Each end of a servo motor's stator tooth needs a former that keeps the coil off the iron. Datum: end face of the stack, z outward; x is the radius from the motor axis, y across the tooth.
- Tooth: one of twelve, 30° apart; 6.6 wide, from x = 22 to 32.6. Over the last 3 mm of the stack the slot walls are cut back by 0.8.
- Slot paper must lie flush from the iron onto this part.
- The rotor, 40 in diameter, passes inside this part; the frame round it has a bore of 72 at its narrowest.
- Coil: 120 turns of 0.45 wire, wound under tension, up to 3.7 thick. Keep 0.42 from the middle of each slot.
- At one end of the stack, two 0.64 square pins at x = 33.5, y = ±2.5, from z = 2 to 8.5, take the wire's ends.
- A ring board rests there at z = 6 and is located by a 1.4 hole at x = 33.6.
- 230 V class, about 125 °C.
- 144,000 a year.

A coil former with thin skirts, pin seats and a peg, at 144,000 a year, is a moulding. Glass-filled PBT stands the heat and the winding tension.

A cap 1.5 thick lies on the tooth, with its long edges rounded 0.8 so that the wire doesn't turn on a sharp corner. The inner cheek is 4.5 high and the outer one 6; both stand above the coil at their own place, and the outer one carries the board.

The skirts are 0.8 thick and 3 long. They fill the cut-back slot exactly, so the paper meets no step. The pin seats are round, 0.82, against the pin's 0.9 diagonal: only the corners bite, which holds the pin without splitting the cheek. Notches from z = 4.4 leave room to wrap the wire. The peg is 1.2 thick with a pointed tip that rises above the pins, so it finds the board first.

CAD program (build123d, mm):

```python
"""Tooth insulator. Sits on one end of a tooth: a cap between two cheeks, and two skirts that reach into the slots. The outer cheek carries two terminal pins, and a pointed peg that pilots the board."""

from math import radians, tan
from build123d import *

DRAFT = 1
TEETH = range(15, 360, 30)
TOOTH_W = 6.6
SHOE_X = 22
YOKE_X = 32.6
WALL, SKIRT, CAP = 0.8, 3, 1.5
INNER_CHEEK_T, INNER_CHEEK, OUTER_CHEEK_T, OUTER_CHEEK = 1.3, 4.5, 2, 6
PEG_D, PEG_L, PEG_X, PEG_TIP = 1.2, 3.2, 33.6, 0.8
COIL_GAP = 0.42
TERMINAL_X = 33.5
TERMINAL_Y = 2.5
TERMINAL_FOOT = 2
TERMINAL_SEAT_D = 0.82
WRAP_NOTCH_W = 2.4
WRAP_NOTCH_Z = 4.4
SECTOR = tan(radians(180 / len(TEETH)))
UP = (Align.CENTER, Align.CENTER, Align.MIN)
DOWN = (Align.CENTER, Align.CENTER, Align.MAX)


def slot_side(inset, gap=COIL_GAP):
    """The room for one side of a coil: that far inside the iron, and that far short of the middle of the slot."""
    near, far, flank = SHOE_X + inset, YOKE_X - inset, TOOTH_W / 2 + inset
    return [(near, flank), (far, flank), (far, far * SECTOR - gap), (near, near * SECTOR - gap)]


_, _, (_, wide), (_, narrow) = slot_side(0)
with BuildPart() as insulator:
    with BuildSketch():
        with Locations(((SHOE_X + YOKE_X) / 2, 0)):
            Rectangle(YOKE_X - SHOE_X + WALL, TOOTH_W)
    extrude(amount=CAP)
    fillet(insulator.edges().filter_by(Axis.X).group_by(Axis.Z)[-1], WALL)
    with BuildSketch():
        with Locations((SHOE_X - INNER_CHEEK_T / 2, 0)):
            Rectangle(INNER_CHEEK_T, 2 * narrow)
    extrude(amount=INNER_CHEEK, taper=DRAFT)
    with BuildSketch():
        with Locations((YOKE_X + OUTER_CHEEK_T / 2, 0)):
            Rectangle(OUTER_CHEEK_T, 2 * wide)
    extrude(amount=OUTER_CHEEK, taper=DRAFT)
    with Locations((TERMINAL_X, 0, WRAP_NOTCH_Z)), GridLocations(0, 2 * TERMINAL_Y, 1, 2):
        Box(2 * OUTER_CHEEK_T, WRAP_NOTCH_W, OUTER_CHEEK, align=UP, mode=Mode.SUBTRACT)
        Cylinder(TERMINAL_SEAT_D / 2, WRAP_NOTCH_Z - TERMINAL_FOOT, align=DOWN, mode=Mode.SUBTRACT)
    with Locations((PEG_X, 0, OUTER_CHEEK)):
        Cylinder(PEG_D / 2, PEG_L - PEG_TIP, align=UP)
    with Locations((PEG_X, 0, OUTER_CHEEK + PEG_L - PEG_TIP)):
        Cone(PEG_D / 2, PEG_D / 4, PEG_TIP, align=UP)
    with BuildSketch():
        Polygon(*slot_side(-WALL), align=None)
        Polygon(*slot_side(0, 0), align=None, mode=Mode.SUBTRACT)
        mirror(about=Plane.XZ)
    extrude(amount=SKIRT, dir=(0, 0, -1))

result = insulator.part
```
